Staff must see the work in a xylene coverslipper, yet stay out of it. Design its see-through hood. Datum: machine centre; y back, z up from the bench.

- Hinge line y = 211, z = 448; opens 93°. Lugs under the top take M3 screws from the sides, at y = 167 and 189 on that height. White hinge ears stand outside x = ±129, behind y = 199.
- Side panels end on a radius of 324 about (y 237, z 215) and at z = 439, but ahead of y = 14 at z = 436. They lean in 2.3° from x = ±171 at z = 13.5.
- The front housing is 202 high left of x = −55 and 283 right of it, with a 1 mm bumper; the step leans 3.5°.
- A flap 57 wide, on x = 0, needs an opening from z = 325 over the top to y = 70.
- Handle: 10 mm rod, bowed 26 off the surface, M3 screws 169 apart at z = 314.

Height limit when shut: 530. 200 a year.

One curved shell covers front and top. It is formed hot from smoked acrylic over a raised tool and trimmed on a router, which suits 200 a year. Acrylic gives a clear view, but liquid xylene crazes it, so it must be cleaned with soap and water. That is the price of this choice.

The front has a radius of 345 and the top lies at z = 460. Skirts 20 mm deep turn down at the sides and end at least 1 mm short of the side panels. At the bend from front to top, a lower edge parallel to the outside would have a radius of 25 and clear the panels' upper front corner by only 0.1 mm, which a formed shell can't hold. So its radius there is 10, which gives 1 mm and leaves the skirts 18.6 mm deep. The wall is 4 mm, and the outer edges are rounded by 8.

The lower edge is stepped: it reaches z = 203 on the left and 284 on the right, where it rests on the bumper. At z = 202 the left edge would have no gap, and land hard on the housing as soon as the bumper gives; at 203 it has 1 mm. The inner corner at the top of the step has a radius of 2, which leaves 0.7 mm; a radius of 4 would touch the housing's corner. The slot for the flap is 64 wide, 3.5 clear on each side.

Behind the handle the rod leaves only 21 mm for fingers. A lens-shaped dent, 160 × 38 and 8 deep, makes that 29. The skirts lean, so the lug screws get flat seats 7.5 across for their washers.

The part in FreeCAD (millimetres):

```python
"""Hood."""

import math
import FreeCAD as App
import Part
from FreeCAD import Vector

HALF_WIDTH = 171  # at the lower edge
SIDE_LEAN = 2.3  # degrees, each side inwards
SKIRT_Z = 13.5  # lower edge of the covers
FRONT_Y, REAR_Y, TOP_Z = -225, 223.5, 460  # REAR_Y: inner face of the rear panel
WALL = 4  # front housing and hood
GAP = 1  # between covers
NOSE_Z = 283
STEP_X, STEP_LEAN = -55, 3.5  # step in the hood's lower edge
DESK_Z = 202
HOOD_R, HOOD_CENTRE, HOOD_BEND_R = 345, (237, 215), 45
HOOD_EDGE_R, HOOD_SKIRT = 8, 20
SKIRT_BEND_R = 10  # the skirts' lower edge, from front to top; a larger one would come too near the side panels' corners
PIVOT_Y, PIVOT_Z = 211, 448
HOOD_REAR_Y = PIVOT_Y + 2
EAR_X = (129, 153)
EAR_R = TOP_Z - PIVOT_Z
EAR_NOTCH_Y = PIVOT_Y - EAR_R - 2 * GAP
SKIRT_SCREW_YS, SKIRT_SINK = (167, 189), (7.5, 2)  # tie each lug to the hood's skirt, on washers in flat seats
SLOT_W, SLOT_Z, SLOT_Y, SLOT_R = 64, 322, 72, 6
BUFFER = (15, 1)
SCOOP_Z, SCOOP_LENGTH, SCOOP_HEIGHT, SCOOP_DEPTH, SCOOP_BLEND = 314, 160, 38, 8, 9
HANDLE_SCREWS = 169
X = Vector(1, 0, 0)
CLEARANCE = {2: 2.4, 3: 3.4, 4: 4.5, 5: 5.5}


def cos(degrees):
    return math.cos(math.radians(degrees))


def tan(degrees):
    return math.tan(math.radians(degrees))


def about(middle, width):
    return middle - width / 2, middle + width / 2


def holes(part, d, depth, into, points):
    """Drills the part from each point."""
    for point in points:
        part = part.cut(Part.makeCylinder(d / 2, depth, point, into))
    return part


def outline(corners, radii=0):
    """A polygon with rounded corners."""
    if not isinstance(radii, list):
        radii = [radii] * len(corners)
    bends = []
    for i, (corner, radius) in enumerate(zip(corners, radii)):
        if not radius:
            bends.append([corner])
            continue
        back = (corners[i - 1] - corner).normalize()
        ahead = (corners[(i + 1) % len(corners)] - corner).normalize()
        half = back.getAngle(ahead) / 2
        reach = radius / math.tan(half)
        middle = corner + (back + ahead).normalize() * (radius / math.sin(half) - radius)
        bends.append([corner + back * reach, middle, corner + ahead * reach])
    edges = []
    for i, bend in enumerate(bends):
        edges.append(Part.makeLine(bends[i - 1][-1], bend[0]))
        if len(bend) == 3:
            edges.append(Part.Arc(*bend).toShape())
    return Part.Face(Part.Wire(edges))


def half_width(z):
    return HALF_WIDTH - (z - SKIRT_Z) * tan(SIDE_LEAN)


def between_sides(inset):
    """All that lies between the leaning sides, as a large block."""
    low, high = [(half_width(z) - inset / cos(SIDE_LEAN), z) for z in (100, 500)]
    corners = [(-low[0], low[1]), low, high, (-high[0], high[1])]
    return outline([Vector(x, -400, z) for x, z in corners]).extrude(Vector(0, 800, 0))


def hood_y(z, inset=0):
    """The hood's curved front at height z."""
    return HOOD_CENTRE[0] - math.sqrt((HOOD_R - inset) ** 2 - (z - HOOD_CENTRE[1]) ** 2)


HANDLE_SEAT = Vector(0, hood_y(SCOOP_Z), SCOOP_Z)
HANDLE_OUT = Vector(0, hood_y(SCOOP_Z) - HOOD_CENTRE[0], SCOOP_Z - HOOD_CENTRE[1]).normalize()
HOOD_EDGE_Z = NOSE_Z + BUFFER[1]
SKIRT_SCREWS = {side: [Vector(side * (half_width(PIVOT_Z) - SKIRT_SINK[1]), y, PIVOT_Z) for y in SKIRT_SCREW_YS] for side in (1, -1)}


def hood_form(inset, edge_r=0, bend_r=None):
    """The hood as a full body; with an inset, the room inside it."""
    top, low = TOP_Z - inset, DESK_Z - 30
    x = -HALF_WIDTH - 20
    radius = HOOD_R - inset
    bend_r = bend_r or HOOD_BEND_R - inset

    # the bend touches the curved front from inside, and the flat top
    rise = top - bend_r - HOOD_CENTRE[1]
    bend = Vector(x, HOOD_CENTRE[0] - math.sqrt((radius - bend_r) ** 2 - rise ** 2), top - bend_r)
    outwards = (bend - Vector(x, *HOOD_CENTRE)).normalize()
    bend_start = bend + outwards * bend_r
    bend_middle = bend + (outwards + Vector(0, 0, 1)).normalize() * bend_r
    bend_end = bend + Vector(0, 0, bend_r)

    front_low = Vector(x, hood_y(low, inset), low)
    rear_top, rear_low = Vector(x, REAR_Y + 30, top), Vector(x, REAR_Y + 30, low)
    profile = Part.Wire([
        Part.Arc(front_low, Vector(x, hood_y(NOSE_Z, inset), NOSE_Z), bend_start).toShape(),
        Part.Arc(bend_start, bend_middle, bend_end).toShape(),
        Part.makeLine(bend_end, rear_top),
        Part.makeLine(rear_top, rear_low),
        Part.makeLine(rear_low, front_low),
    ])
    body = Part.Face(profile).extrude(X * (-2 * x))
    if edge_r:
        body = body.common(between_sides(inset))
        edges = [e for e in body.Edges if abs(e.CenterOfMass.x) > 100 and e.CenterOfMass.z > low + 1 and e.CenterOfMass.y < REAR_Y + 29]
        body = body.makeFillet(edge_r, edges)
    return body


def scoop(grow):
    """The lens-shaped dent behind the handle: the rim of a ring."""
    tube = (SCOOP_HEIGHT**2 / 4 + SCOOP_DEPTH**2) / (2 * SCOOP_DEPTH)
    ring = (SCOOP_LENGTH**2 / 4 + SCOOP_DEPTH**2) / (2 * SCOOP_DEPTH) - tube
    centre = HANDLE_SEAT + HANDLE_OUT * (ring + tube - SCOOP_DEPTH)
    axis = HANDLE_OUT.cross(X)
    section = Part.Face(Part.Wire(Part.makeCircle(tube + grow, centre - HANDLE_OUT * ring, X)))
    # only the part of the ring near the hood
    return section.rotated(centre, axis, -20).revolve(centre, axis, 40)


def scooped_form(inset):
    """The hood's form with the scoop, whose rim is blended."""
    body = hood_form(inset, HOOD_EDGE_R - inset).cut(scoop(inset))
    reach = 0.75 * SCOOP_LENGTH
    rim = [e for e in body.Edges if e.BoundBox.XMin > -reach and e.BoundBox.XMax < reach]
    return body.makeFillet(SCOOP_BLEND - inset, rim)


def make_hood():
    hood = scooped_form(0).cut(scooped_form(WALL))
    hood = hood.cut(hood_form(HOOD_SKIRT, bend_r=SKIRT_BEND_R))
    low = DESK_Z + GAP  # clear of the housing on the left
    hood = hood.common(Part.makeBox(400, HOOD_REAR_Y - FRONT_Y, TOP_Z + 1 - low, Vector(-200, FRONT_Y, low)))

    step_x = STEP_X - GAP
    notch = [(step_x, DESK_Z), (200, DESK_Z), (200, HOOD_EDGE_Z), (step_x + (NOSE_Z - DESK_Z) * tan(STEP_LEAN), HOOD_EDGE_Z)]
    notch = outline([Vector(x, 0, z) for x, z in notch], [0, 0, 0, 2])
    hood = hood.cut(notch.extrude(Vector(0, -200, 0)))  # over the nose, whose corner is sharp

    slot = [(-SLOT_W / 2, SLOT_Z), (SLOT_W / 2, SLOT_Z), (SLOT_W / 2, 500), (-SLOT_W / 2, 500)]
    slot = outline([Vector(x, 0, z) for x, z in slot], SLOT_R).extrude(Vector(0, -200, 0))
    slot_plan = [(-SLOT_W / 2, FRONT_Y), (SLOT_W / 2, FRONT_Y), (SLOT_W / 2, SLOT_Y), (-SLOT_W / 2, SLOT_Y)]
    slot_plan = outline([Vector(x, y, SLOT_Z + 50) for x, y in slot_plan], 3).extrude(Vector(0, 0, 200))
    hood = hood.cut(slot.fuse(slot_plan).removeSplitter())

    for side in (1, -1):  # round the ears
        corners = [(side * (EAR_X[0] - GAP), EAR_NOTCH_Y), (side * 200, EAR_NOTCH_Y), (side * 200, REAR_Y), (side * (EAR_X[0] - GAP), REAR_Y)]
        ear = outline([Vector(x, y, DESK_Z) for x, y in corners], [3, 0, 0, 0])
        hood = hood.cut(ear.extrude(Vector(0, 0, TOP_Z)))

    hood = holes(hood, CLEARANCE[3], WALL + 2, HANDLE_OUT * -1, [HANDLE_SEAT + X * x + HANDLE_OUT for x in about(0, HANDLE_SCREWS)])
    for side, points in SKIRT_SCREWS.items():
        hood = holes(hood, CLEARANCE[3], WALL, X * -side, points)
        hood = holes(hood, SKIRT_SINK[0], WALL, X * side, points)
    return hood


result = make_hood()
Part.show(result)
```
